- Rear cross member of a spraying drone's frame. It ties the two rear arm corners together and carries an equipment tray. 2,000 a year.
- Datum: the member's centre; x across, y forward, z up, in mm.
- Corner fittings: shoulders at x ±148. From each a plug 24.7 wide, 61.7 high and 40 long points inward, to be bonded, with M4 threads from above and below at x ±117 and ±139.
- Tray: its flange rests at z +36, with M4 screws from above at x ±35 and ±95, y 0. Its wall stands at y -15.1.
- Cables pass from the tray into the member through 20 mm grommets at x ±76, z +20.
- The battery is lifted out past it at y +17.7.
- At full thrust the arms bend it by 300 N m in the upright plane.
- Outdoors, with rain and farm chemicals.

The plugs and cables both want a hollow member, and the load is bending in one plane. That suits a tall closed profile: 30 × 72 mm, extruded in 6063-T6, sawn to 296 mm, drilled in a jig and anodised.

The cavity is 25 × 62, which leaves 0.15 mm for glue on each side of a plug. The flanges are 5 mm thick because they carry the bending and the tray's M4 threads, which get seven turns there. The side walls need only 2.5 mm.

The weakest section is at the plug screws, where 9 mm countersinks cut both flanges. It still has about 10,200 mm³, so 300 N m gives 29 MPa, against a yield of about 170. The countersinks keep the screws' heads flush. The two cable holes go through the rear wall only.

The part in CadQuery (millimetres):

```python
"""Rear beam."""

import cadquery as cq

CLEARANCE = {2.5: 2.9, 3: 3.4, 4: 4.5, 5: 5.5, 6: 6.6, 8: 9.0}
BEAM_Z, BEAM_W, BEAM_H = 540, 30, 72
BEAM_SIDE, BEAM_FLANGE = 2.5, 5  # walls
CROSS_END = 148
PLUG_BOLTS = (9, 31)
HARNESS_X = 76
HARNESS_Z = 560
HARNESS_D = 20
REAR_BOLTS = (-95, -35, 35, 95)


def plug_bolts(end):
    """Places along a beam of the bolts that hold it on its two plugs."""
    return [(s * (end - back), 0) for s in (-1, 1) for back in PLUG_BOLTS]


outside = cq.Workplane("XY").box(2 * CROSS_END, BEAM_W, BEAM_H).edges("|X").fillet(2)
inside = (
    cq.Workplane("XY")
    .box(2 * CROSS_END, BEAM_W - 2 * BEAM_SIDE, BEAM_H - 2 * BEAM_FLANGE)
    .edges("|X")
    .fillet(0.5)
)
beam = outside.cut(inside)

for flange in (">Z", "<Z"):
    beam = (
        beam.faces(flange)
        .workplane(origin=(0, 0, 0))
        .pushPoints(plug_bolts(CROSS_END))
        .cskHole(CLEARANCE[4], 9, 90, depth=BEAM_FLANGE + 1.4)
    )

beam = (
    beam.faces(">Z")
    .workplane(origin=(0, 0, 0))
    .pushPoints([(x, 0) for x in REAR_BOLTS])
    .hole(4, BEAM_FLANGE + 1.4)
)

beam = (
    beam.faces("<Y")
    .workplane(origin=(0, 0, 0))
    .pushPoints([(s * HARNESS_X, HARNESS_Z - BEAM_Z) for s in (-1, 1)])
    .hole(HARNESS_D, BEAM_SIDE + 0.5)
)

result = beam
```
